Each finger of the rover's gripper is swung by two equal flat levers, one above and one below it. Design that lever; we use twelve a year.

Datum is its fixed pivot, a 6 mm pin; x points to the finger's pin, also 6 mm, at 130 mm, and y points outward. A pusher drives the pair through a 6 mm dowel pressed into both levers, 20 mm from the pivot at -107 degrees. The lever swings 35 degrees outward from the shut position.

At its peak the pusher loads each lever with 825 N along x, and 121 N come out at the finger. In the same plane runs a guide link, 12 mm wide and parallel to the lever, with its pivot at (22, -18) when shut. The other finger's levers lie in the same planes, mirrored about a line 27 mm inside the pivot, and swing at the same time. Between the fixed plates there is 5.25 mm for each lever. Two posts, 9 mm across with M4 threads, tie the pair together; place them where they suit. Sand and mud get in.

Room between the plates allows a 5 mm bar, so strength has to come from its depth. The crank gets 825 N × 19.1 mm = 15.8 N m. Across the pivot, counting only a 15 mm width less the 6 mm hole, that bends it to 90 MPa. 7075 carries that well, and hard anodising protects the holes against sand.

The outline is cut by laser, and the three 6 mm holes are then drilled and reamed, since play there shows at the fingertips.

The guide link's edge lies 12 mm inside the pin line when shut. Radii of 7.5 mm at the pivot and 7 at the finger leave about 5 mm. When open, the guide's end comes nearest the crank, and a 6 mm radius there keeps nearly 4 mm. The other finger's crank comes closer still: after 17 degrees of swing the two point straight at each other, each reaching 20 + 6 = 26 mm of the 27 to the middle line. They pass 2 mm apart, so this radius must not grow.

Between its ends the lever bows outward. The posts sit in that bow, at (48, 22) and (92, 17), far enough apart to keep the pair from racking.

CAD program (CadQuery, mm):

```python
"""Jaw lever."""

from math import acos, atan2, cos, degrees, hypot, radians, sin
import cadquery as cq

CLEAR = {3: 3.4, 4: 4.5, 5: 5.5, 6: 6.6, 8: 9, 10: 11}


def polar(r, angle, centre=(0, 0)):
    return centre[0] + r * cos(radians(angle)), centre[1] + r * sin(radians(angle))


def wrap(circles):
    """The outline that runs anticlockwise round (x, y, r); where r is negative it curves inward."""
    touch = []
    for a, b in zip(circles, circles[1:] + circles[:1]):
        normal = degrees(atan2(b[1] - a[1], b[0] - a[0]) - acos((a[2] - b[2]) / hypot(b[0] - a[0], b[1] - a[1])))
        touch.append((normal, polar(a[2], normal, a), polar(b[2], normal, b)))
    outline = cq.Workplane("XY").moveTo(*touch[-1][2])
    for c, (came, _, _), (goes, end, following) in zip(circles, touch[-1:] + touch[:-1], touch):
        turn = (goes - came) % 360 if c[2] > 0 else -((came - goes) % 360)
        outline = outline.threePointArc(polar(c[2], came + turn / 2, c), end).lineTo(*following)
    return outline.close()


LINK_L = 130
CRANK = 20
CRANK_ANGLE = -107
CRANK_PIN = polar(CRANK, CRANK_ANGLE)
LEVER_POSTS = [(48, 22), (92, 17)]
BAR_T = 5


result = (
    wrap([
        (*CRANK_PIN, 6),
        (13, -11, -6),
        (68, -66, -76),
        (LINK_L, 0, 7),
        (*LEVER_POSTS[1], 7),
        (*LEVER_POSTS[0], 7.5),
        (0, 0, 7.5),
    ])
    .extrude(BAR_T)
    .faces(">Z")
    .workplane(origin=(0, 0, 0))
    .pushPoints([(0, 0), (LINK_L, 0), CRANK_PIN])
    .hole(6)
    .pushPoints(LEVER_POSTS)
    .hole(CLEAR[4])
)
```
